Two of these posts carry the motor platform of a toy car above its deck, 25 mm apart across the car.

- Platform underside: 20 mm above the deck's top.
- Below: a 2 mm deck with one 2.2 mm hole on the post's axis.
- Above: a 2 mm platform and a 0.4 mm strap foot, with the same hole. The strap starts 0.3 mm high and is drawn down by the fastening.
- Stocked hardware: M2 screws of 5 and 8 mm; nuts 4 mm across flats, at least 4.32 mm across corners, 1.6 mm high.
- A cell holder ends 9.5 mm in front of the post's axis.
- Knocks of 15 N on the motor, 29.5 mm above the deck, sideways or lengthwise, shared by both posts.
- Pupils assemble it by hand and see through to the wiring.
- 40,000 a year, for indoor use.

I cut the post from 2 mm clear acrylic by laser, as a flat plate 10 mm wide and 20 mm high. Its width stands lengthwise, where the posts get no help from each other: 15 × 29.5/2 N mm on a lever of 4.5 mm needs 49 N in each screw. Sideways, the pair and the platform work as a frame, yet this sets the screws: each of the four post ends takes 15 × 20/4 N mm on a lever of only 1 mm, half the sheet, and needs 75 N in its screw. An M2 gives that at about 0.03 N m, a light turn by hand.

Threads in the edge of a 2 mm sheet would split it, so each end has a T-slot for a loose nut. The nut's shoulders lie 3.5 mm in. An 8 mm screw passes the deck and reaches 6 mm into the post, through the nut; a 5 mm one would stop short. The screw's slot is 6.6 mm deep, leaving 0.6 mm beyond the tip.

The nut pocket is 4.1 mm wide, less than the nut's corners, so the nut cannot turn. At 1.8 mm high it lets a loose nut drop only 0.2 mm, and the upper screw still catches it before the strap is down. Pocket corners have a 0.2 mm radius against cracks.

The part in FreeCAD (millimetres):

```python
"""Upright, drawn flat: x runs lengthwise in the car, y is up and z across. The origin is at mid-height, 10 mm above the deck's top, on one face of the sheet."""

import FreeCAD as App
import Part
from FreeCAD import Vector

SCREW_HOLE = 2.2
SHEET = 2  # all acrylic pieces
UPRIGHT_W = 10
UPRIGHT_H = 20
UPRIGHT_R = 0.5
NUT_SEAT = 3.5  # from the end of an upright to the shoulders of its T-slot
NUT_SLOT_W = 4.1  # less than the smallest nut across its corners (4.32), so the slot holds it against the driver
NUT_SLOT_H = 1.8
NUT_SLOT_R = 0.2  # acrylic cracks from sharp corners
SCREW_SLOT_L = 6.6  # 0.6 past the tip of a lower screw
SIDES = (-1, 1)


def rounded_plate(width, height, radius, y=0):
    """A plate as thick as the sheet, centred on (0, y), with rounded corners."""
    plate = Part.makeBox(width, height, SHEET, Vector(-width / 2, y - height / 2, 0))
    corners = [e for e in plate.Edges if e.BoundBox.ZLength > SHEET / 2]
    return plate.makeFillet(radius, corners)


upright = rounded_plate(UPRIGHT_W, UPRIGHT_H, UPRIGHT_R)
for end in SIDES:  # a T-slot for a screw and its nut
    upright = upright.cut(rounded_plate(SCREW_HOLE, 2 * SCREW_SLOT_L, UPRIGHT_R, end * UPRIGHT_H / 2))
    nut_y = end * (UPRIGHT_H / 2 - NUT_SEAT - NUT_SLOT_H / 2)
    upright = upright.cut(rounded_plate(NUT_SLOT_W, NUT_SLOT_H, NUT_SLOT_R, nut_y))

result = upright
Part.show(result)
```
